This is the lower half of the housing for a drone's satellite receiver, on top of a short mast. It carries the receiver and closes against a cap.

- Datum: centre of the mast's flat top, 30 mm across; y to the tail. The mast has a 12 mm cable hole and takes two 2.9 mm tapping screws at x = ±10.5, with heads 2.4 mm high.
- Receiver: 44 × 50 mm, 32 g, held by foam tape, level. Its 4 mm cable comes up the mast to the middle of its underside.
- The cap meets the tray 13 mm above the mast. The outline there is a trapezium 104 mm long, 62 wide in front and 116 at the back, with 20 mm corner radii.
- Three M3 screws enter the cap from below at (0, -33) and (±29, 29).
- Outdoors, in sun; nothing may disturb reception.
- 60 a year.

A metal housing would shield the receiver, and a shape that curves in every direction would need a mould, too much for 60 a year. So the tray is printed in tough resin and painted.

It is a shallow dish with a 1.2 mm floor. The sides swell from 80% of the full outline at the mast to almost all of it at the seam, 13 mm up, so the housing looks like one rounded body once the cap is on.

The receiver can't lie on the floor, because the mast screws' heads and the cable are there. Four feet, 6 mm across on a 34 × 40 mm grid, hold it 8 mm above the mast. The heads end at 1.2 + 2.4 = 3.6 mm, which leaves 4.4 mm over them. The feet's tops are the taping surface. The floor has the 12 mm cable hole and five clearance holes of 3.4 mm: two for the mast and three for the cap.

The model, in CadQuery:

```python
"""Antenna tray."""

import cadquery as cq

M3_CLEAR = 3.4
MAST_Y = 266
MAST_HOLE = 12
MAST_SCREWS = [(-10.5, MAST_Y), (10.5, MAST_Y)]
ANTENNA_SCREWS = [(0, -33), (-29, 29), (29, 29)]
ANTENNA_SEAM = 13
ANTENNA_WALL = 1.2
GNSS_Z = 8
ANTENNA_PLAN, ANTENNA_CORNER = [(31, -52), (58, 52)], 20
ANTENNA_ROWS = [(0, 0.8), (3, 0.9), (8, 0.97), (14, 1), (22, 0.99), (29, 0.94), (34, 0.85), (36, 0.76)]  # height, share of the plan


def outline(half, corner):
    """A flat shape, symmetric about x = 0, with round corners."""
    points = [*half, *[(-x, y) for x, y in half[::-1] if x]]
    shape = cq.Sketch().polygon([*points, points[0]]).vertices().fillet(corner)
    return shape.reset().faces().val().outerWire()


def antenna_body(inset):
    top = ANTENNA_ROWS[-1][0]
    plan = outline(ANTENNA_PLAN, ANTENNA_CORNER)
    rows = [
        plan.scale(share - inset / 40).moved(cq.Location((0, 0, inset + z * (1 - 2 * inset / top))))
        for z, share in ANTENNA_ROWS
    ]
    return cq.Workplane(obj=cq.Solid.makeLoft(rows))


outer, inner = antenna_body(0), antenna_body(ANTENNA_WALL)
above_seam = cq.Workplane("XY").workplane(offset=ANTENNA_SEAM).rect(200, 200).extrude(100)
mast_hole = cq.Workplane("XY").circle(MAST_HOLE / 2).extrude(4, both=True)
screw_holes = (
    cq.Workplane("XY")
    .pushPoints([(x, 0) for x, _ in MAST_SCREWS] + ANTENNA_SCREWS)
    .circle(M3_CLEAR / 2)
    .extrude(4, both=True)
)
# feet for the receiver
feet = cq.Workplane("XY").workplane(offset=1).rarray(34, 40, 2, 2).circle(3).extrude(GNSS_Z - 1)

tray = outer.cut(inner).cut(above_seam).cut(mast_hole).cut(screw_holes).union(feet)

result = tray
```
